- Moves the air of a small battery floor sweeper; the air reaches it through a felt filter.
- Heights are from the front face of the motor's can, shaft upward, mm.
- Motor: nose 6.15 across up to 1.7; knurled shaft 2.0 across, ending at 9.4; rotor end play up to 0.6.
- Casing: floor at 1.4, underside of the cover at 9.1, spiral wall 26 from the axis at its nearest.
- Air enters from above through an eye 28 across. A grille ring with a 6.1 hole stands round the axis from 9.1 to 10.5.
- 12,000 rpm anticlockwise seen from above, with 0.8 N mm available.
- 200,000 a year.

With only 0.8 N mm at 12,000 rpm, I want an efficient wheel that is light and cheap. One open PP moulding does it: a back plate 1.2 mm thick with nine blades standing on it, all drawn straight from the mould.

The plate is 48 mm across, which leaves 2 mm to the casing's tongue and gives a tip speed of pi x 48 x 200 = 30 m/s. The blades curve backward from the eye, which keeps the motor's load down when the flow changes. They are 4.9 mm high and 1.2 thick at the root.

The plate's underside is 0.9 above the casing floor and the blades end 0.7 below the cover. Both gaps exceed the rotor's end play of 0.6. Over the motor's nose a flat underside would leave just 0.6, and the end play can take up all of it, so the wheel could rub there. The underside therefore has a recess round the bore, 7.5 across and 0.3 deep: that keeps 0.3 of air over the nose at full end play, and 0.9 of plate. Whether it runs free is to be tested.

The hub is bored 1.95 for the knurl. The shaft stops on a floor 1 mm thick, which sets the height without a gauge, and a 1 mm hole lets the air out during pressing.

CAD program (build123d, mm):

```python
"""Impeller. Heights are from the ground under the sweeper; the front face of the motor's can is at CASING_Z, 36.6."""

import math
from functools import cache
from build123d import *

ADD = Mode.ADD
CUT = Mode.SUBTRACT


def polar(r, angle, about=(0, 0)):
    return about[0] + r * math.cos(math.radians(angle)), about[1] + r * math.sin(math.radians(angle))


def lean(height, draft=1.0):
    """How far a wall with this draft moves over that height."""
    return height * math.tan(math.radians(draft))


RIB = 1.1
DRAFT = 1.0
RIB_DRAFT = 0.6
MOTOR_PRESS_D = 1.95
BORE_END, BORE_VENT = 1, 1  # the floor on which a shaft's end stops in its hub, and the air hole through it
MOTOR_L = 25
MOTOR_SHAFT_L = 9.4
FAN_SEAT_Z = 11.6
CASING_Z = FAN_SEAT_Z + MOTOR_L
IMPELLER_R, EYE_R, BLADES, IMPELLER_Z, BLADE_TOP_Z = 24, 14, 9, 38.9, 45
RECESS_D, RECESS_H = 7.5, 0.3  # clears the motor's nose at full end play


def turned(profile, mode=ADD):
    """Revolves (r, z) corners about the upright axis; a third number rounds that corner."""
    with BuildSketch() as section:
        Polygon(*[p[:2] for p in profile], align=None)
        for p in profile:
            if len(p) > 2:
                fillet(section.vertices().sort_by_distance(p[:2])[0], p[2])
    add(Solid.revolve(Plane.XZ * section.face(), 360, Axis.Z), mode=mode)


def prism(outline, z0, z1, mode=ADD, draft=DRAFT):
    """Extrudes an outline from z0 to z1, up or down. It narrows on its way by the draft, or widens by a negative one."""
    way = math.copysign(1, z1 - z0)
    solid = Solid.extrude(Pos(0, 0, z0) * outline.face(), (0, 0, z1 - z0))
    if draft:
        sides = [f for f in solid.faces() if abs(f.normal_at().Z) < 0.5]
        solid = solid.draft(sides, Plane((0, 0, z0), z_dir=(0, 0, way)), draft)
    add(solid, mode=mode)


def post(d, z0, z1, mode=ADD, draft=RIB_DRAFT):
    """A round boss or hole, d across at z0."""
    turned([(0, z0), (d / 2, z0), (d / 2 - lean(abs(z1 - z0), draft), z1), (0, z1)], mode)


def bore(d, z0, z1, lead=0.3, draft=0):
    """A hole with a lead-in at z0. Bearings and press fits have no draft."""
    way = math.copysign(1, z1 - z0)
    turned([(0, z0), (d / 2 + lead, z0), (d / 2, z0 + way * lead), (d / 2 - lean(abs(z1 - z0), draft), z1), (0, z1)], CUT)


def stopped_bore(d, z0, z1, lead=0.3):
    """A press fit from z0, in which the shaft's end stops on a floor short of z1."""
    bore(d, z0, z1 - BORE_END, lead)
    post(BORE_VENT, z1 - BORE_END, z1, CUT, 0)


@cache
def make_impeller():
    plate, top = IMPELLER_Z + 1.2, CASING_Z + MOTOR_SHAFT_L + BORE_END
    with BuildSketch() as blade:
        with BuildLine():
            camber = ThreePointArc(polar(EYE_R - 3, 0), polar(EYE_R + 3.5, -27), polar(IMPELLER_R - 0.8, -43))
        SlotArc(camber, RIB + 0.1)
    with BuildPart() as impeller:
        turned([(0, IMPELLER_Z), (IMPELLER_R, IMPELLER_Z), (IMPELLER_R - 0.05, plate), (2.5, plate, 1), (2.3, top, 0.5), (0, top)])
        with PolarLocations(0, BLADES):
            prism(blade.sketch, plate, BLADE_TOP_Z)
        post(RECESS_D, IMPELLER_Z, IMPELLER_Z + RECESS_H, CUT)
        stopped_bore(MOTOR_PRESS_D, IMPELLER_Z + RECESS_H, top)
    return impeller.part


result = make_impeller()
```
